On the centreline of a parking robot's welded frame, a rib stiffens the base plate and holds down the middle of the deck; it carries no share of the car. Distances run from the frame's middle and heights from the floor: the rib spans from a cross rib's face at 252 to an end wall at 772, between the base plate at 23 and the deck at 122, and must pass an 8 mm cross wall at 570 to 578 that has a slot 8.2 wide from its top edge down to 72. A 12 mm bridge plate ends at 252, its underside 110 high; a sealing strip 8 wide runs under the deck along the cross wall and needs 4 mm of height; cable looms pass through bought rubber liners, 120 × 40 and made for 8 mm plate, centred at 350 and 485, 88 high. The yearly need is 200.

Two plates have to cross, so I lap them. The rib has a slot 8.2 wide from its foot up to 72.2 and drops over the cross wall, which is slotted from above. Both run on unbroken past the joint, and the slots locate them for welding.

It is laser-cut from 8 mm S355, the thickness that the cable liners grip. The two windows leave a 15 mm post between them and 14 mm of steel above.

In the top edge, a groove 10 wide and 4 deep lets the sealing strip cross. The corner at the bridge is cut back by 20 × 13 mm to stay clear of the bridge's edge. One M4 thread in the top edge, at 592, holds the deck; it lies beyond the strip, so its screw hole does not open the sealed side.

The model, in build123d:

```python
"""Centre rib, laid flat: x runs from the frame's middle, y up from the floor, z through the plate."""

from collections import namedtuple
from build123d import *

Y = Vector(0, 1, 0)
Z = Vector(0, 0, 1)
BOTH = (1, -1)
HEIGHT = 125
SKIN = 3  # deck and nose
PLATE, CLEARANCE = 8, 15
BASE_TOP, WALL_TOP = CLEARANCE + PLATE, HEIGHT - SKIN
CROSS_RIB_Y, CROSS_WALL_Y, END_WALL_Y = 248, 574, 776
BRIDGE_Z = 110
CABLE_Z, LAP_Z = 88, 72
TRANSIT_X, TRANSIT_Z = {"Cable transit": -66, "Motor seal": 50}, 100  # in the cross walls; these shut the electronics bay
GROMMETS = {"Large grommet": (120, 40), "Small grommet": (44, 34), "Eye grommet": (20, 20),  # the cable windows that they line
            "Motor seal": (76, 24), "Cable transit": (100, 22)}
FOAM_GAP = 4
TRACK_Z, TRACK_W = WALL_TOP - FOAM_GAP, 10  # height of the sealing strip's seat, and width of its groove
RIB_SCREW_Y = 592
LINK_LEAD_X = -295
SCREW_Z = 84
COARSE = {3: 0.5, 4: 0.7, 5: 0.8, 6: 1, 8: 1.25, 10: 1.5, 12: 1.75}
Bore = namedtuple("Bore", "at along d depth blind tap thread pitch ream sink", defaults=(False, 0, 0, 0, 0, 0))


def frame(at, axis=Z, x=None):
    return Location(Plane(origin=Vector(at), z_dir=axis, x_dir=x))


def tapped(m, at, along, thread, through=False, pitch=None):
    pitch = pitch or COARSE[m]
    return Bore(Vector(at), along, round(m - pitch + 0.01, 1), thread + (0 if through else 3 * pitch), not through, m, thread, pitch)


def turned(profile):
    """A body of revolution about z from (radius, z) corners."""
    profile = [p for p, q in zip(profile, [*profile[1:], profile[0]]) if p != q]
    return Solid.revolve(Face(Wire.make_polygon([(r, 0, z) for r, z in profile])), 360, Axis.Z)


def drill(holes):
    """Takes drilled, tapped, reamed and countersunk holes out of the part being built."""
    cutters = []
    for h in holes:
        r = (h.tap or h.ream or h.d) / 2
        mouth = [(h.sink / 2, 0), (r, h.sink / 2 - r)] if h.sink else [(r, 0)]
        wall = [(r, h.thread), (h.d / 2, h.thread)] if h.tap and h.blind else []
        last = h.d / 2 if wall else r
        cutters.append(frame(h.at, h.along) * turned([(0, 0), *mouth, *wall, (last, h.depth), (0, h.depth + 0.6 * last * h.blind)]))
    if cutters:
        add(cutters, mode=Mode.SUBTRACT)


def corner_radius(width, height):
    return min(10, min(width, height) / 2 - 1)


def outline(points, radius=0, windows=(), rounds=()):
    """A plate's shape: its corners, less windows (x, y, width, height) and round holes (x, y, d)."""
    with BuildSketch() as shape:
        add(Face(Wire.make_polygon(points if sum(a[0] * b[1] - a[1] * b[0] for a, b in zip(points, [*points[1:], points[0]])) > 0 else points[::-1])))
        if radius:
            fillet(shape.vertices(), radius)
        for x, y, w, h in windows:
            with Locations((x, y)):
                RectangleRounded(w, h, corner_radius(w, h), mode=Mode.SUBTRACT)
        for x, y, d in rounds:
            with Locations((x, y)):
                Circle(d / 2, mode=Mode.SUBTRACT)
    return shape.sketch


def both_sides(half):
    return [*half, *((-x, y) for x, y in reversed(half))]


CABLE_WAYS = {
    "Cross rib": [("Small grommet", s * u, CABLE_Z - 4) for u in (221, 60) for s in BOTH],
    "Cross wall": [(kind, x, TRANSIT_Z) for kind, x in TRANSIT_X.items()],
    "Centre rib": [("Large grommet", u, CABLE_Z) for u in (350, 485)],
    "End wall": [*(("Large grommet", s * 122, CABLE_Z - 8) for s in BOTH), ("Eye grommet", LINK_LEAD_X, SCREW_Z)],
    "Nose rib": [("Small grommet", -815, 59)],
}


def cable_windows(piece):
    return [(u, z, *GROMMETS[kind]) for kind, u, z in CABLE_WAYS[piece]]


def edge_threads(m, places):
    return [tapped(m, (u, WALL_TOP, PLATE / 2), -Y, 9) for u in places]


def centre_rib_outline():
    a, b, lap = CROSS_RIB_Y + PLATE / 2, END_WALL_Y - PLATE / 2, PLATE / 2 + 0.1
    groove = [(CROSS_WALL_Y + u, z) for u, z in both_sides([(TRACK_W / 2, WALL_TOP), (TRACK_W / 2, TRACK_Z)])]
    return outline([(a, BASE_TOP), (CROSS_WALL_Y - lap, BASE_TOP), (CROSS_WALL_Y - lap, LAP_Z + 0.2), (CROSS_WALL_Y + lap, LAP_Z + 0.2), (CROSS_WALL_Y + lap, BASE_TOP),
                    (b, BASE_TOP), (b, WALL_TOP), *groove, (a + 20, WALL_TOP), (a, BRIDGE_Z - 1)], windows=cable_windows("Centre rib"))


CENTRE_RIB_HOLES = edge_threads(4, [RIB_SCREW_Y])
shape = centre_rib_outline()
thickness = PLATE
holes = CENTRE_RIB_HOLES

with BuildPart() as part:
    extrude(shape, thickness, dir=Z)
    drill(holes)

result = part.part
```
